In a hand-set air throttle, a needle with an M4 x 0.5 thread moves up and down through a guide. That guide is yours.

Take the top of the brass valve body as z = 0, up positive. The body is a 12 mm hexagon there, with a bore of 7 mm, JS7, 3.5 mm deep and slightly chamfered. The needle carries a 4.5 mm collar, which must come to rest at z = -3.3 when fully open, so that nobody can screw it out. A lock ring, 11 mm across, is tightened down on the guide's top by hand with 0.3 N m. The ring needs the room above z = 1.2.

Shutting the needle hard pushes the guide upward with 116 N. It goes in once, with the needle already through it. We build 2,000 throttles a year.

The upward thrust could be held by a second thread, but that could turn with the needle. A press fit cannot be undone by the knob, so I use one: 7.04 mm, js7, at least 0.025 mm tight. At that fit the contact pressure is about 87 MPa over 2.6 mm of length. With friction of 0.1 it holds about 500 N against 116 N.

A flange, 10 mm across and 0.7 mm thick, lands on the body. It sets the depth, so the lower end comes exactly to z = -3.3 and stops the needle's collar. Its top gives the lock ring a flat face. The lower end is tapered over 0.4 mm to start it in the bore.

M4 x 0.5 runs through the full 4 mm. The part is C360 brass from bar, with seat and thread cut in one chucking so that the needle stands square to its seat. Nickel plating finishes it.

The model, in OpenSCAD:

```openscad
// Needle guide. The valve body's top, z = 0 in the brief, lies at z = 18.8 here; up is positive in both.

$fn = 96;

PRESS = 0.04;  // shaft over hole, in a press fit
NEEDLE_THREAD = [4, 0.5];
VALVE_TOP = 18.8;
GUIDE_SEAT_D = 7;
GUIDE_Z = 15.5;
GUIDE_FLANGE_D = 10;
GUIDE_TOP = 19.5;
GUIDE_OUT = [
    [GUIDE_SEAT_D - 0.4, GUIDE_Z],
    [GUIDE_SEAT_D + PRESS, GUIDE_Z + 0.4],
    [GUIDE_SEAT_D + PRESS, VALVE_TOP],
    [GUIDE_FLANGE_D, VALVE_TOP],
    [GUIDE_FLANGE_D, GUIDE_TOP]
];

// Half the section of a round piece, between its outside and a plain bore.
module half_section(outside, bore_d) {
    bore = [
        [bore_d, outside[len(outside) - 1][1]],
        [bore_d, outside[0][1]]
    ];
    polygon([for (p = concat(outside, bore)) [p[0] / 2, p[1]]]);
}

module guide() {
    rotate_extrude()
        half_section(GUIDE_OUT, NEEDLE_THREAD[0]);
}

guide();
```
